Please design the fitting that lets one bolt hold a removable wing half on its rod. Four a year.

A 12 mm carbon tube is fixed in the wing, and the rod's metal end sits inside it. An M4 x 25 socket screw comes down from above, square to the tube and through its axis, and crosses both. Your fitting, set in foam round the tube, takes the screw's head and its thread. Tightening must not squeeze the carbon.

Take the crossing of the two axes as datum. Within 9.5 mm of the screw's axis the wing leaves 8.5 mm above the datum and 21 mm below. The head stays open to the air, so a key can reach it.

The screw stops the wing half from sliding off: 40 N along the tube in a hard landing. On one of the two halves it comes out at every change of wing setting.

Head and thread should both bear on one piece of metal, with the carbon tube merely passing through. So the anchor is an upright cylinder, turned from 6061-T6, with a 12.2 mm cross bore for the tube. The screw clamps the anchor against itself.

It is 18 mm across, which leaves about 3 mm on either side of the bore. The top is 8 mm above the tube's axis, just under the room limit, so 1.9 mm of metal remains over the crown of the bore. That is thin, but the 40 N acts across the screw and not on this bridge, and the screw needs only light tightening.

The body is as long as the screw, 25 mm. Above the tube the hole is 4.5 mm clear; below it is tapped M4 for nearly 11 mm, more than two and a half diameters, because aluminium threads that are used often need length. The top edge is broken by 0.5 mm.

The part in OpenSCAD (millimetres):

```openscad
// Rod anchor. It stands in the foam with the carbon tube through it; the screw's head bears on its top and its thread runs into the foot.
// The origin is the middle of the top face, 8 mm above the brief's datum; the tube runs along x and the screw points to -z.

$fn = 96;

CLEAR_4 = 4.5;  // ISO 273 medium clearance hole
SOCKET_HOLE = 12.2;
COLLAR_BREAK = 0.5;
WING_BOLT_L = 25;
ANCHOR_D = 18;
ANCHOR_ABOVE = 8;
THREAD_D = 4;
eps = 0.01;

module anchor_body() {
    r = ANCHOR_D / 2;
    rotate_extrude()
        polygon([
            [0, -WING_BOLT_L],
            [r, -WING_BOLT_L],
            [r, -COLLAR_BREAK],
            [r - COLLAR_BREAK, 0],
            [0, 0]
        ]);
}

module anchor_bore() {
    translate([0, 0, -ANCHOR_ABOVE])
        rotate([0, 90, 0])
            cylinder(d = SOCKET_HOLE, h = ANCHOR_D + 2 * eps, center = true);
}

module anchor() {
    difference() {
        anchor_body();
        translate([0, 0, -WING_BOLT_L - eps])
            cylinder(d = THREAD_D, h = WING_BOLT_L + 2 * eps);
        translate([0, 0, -ANCHOR_ABOVE])
            cylinder(d = CLEAR_4, h = ANCHOR_ABOVE + eps);
        anchor_bore();
    }
}

anchor();
```
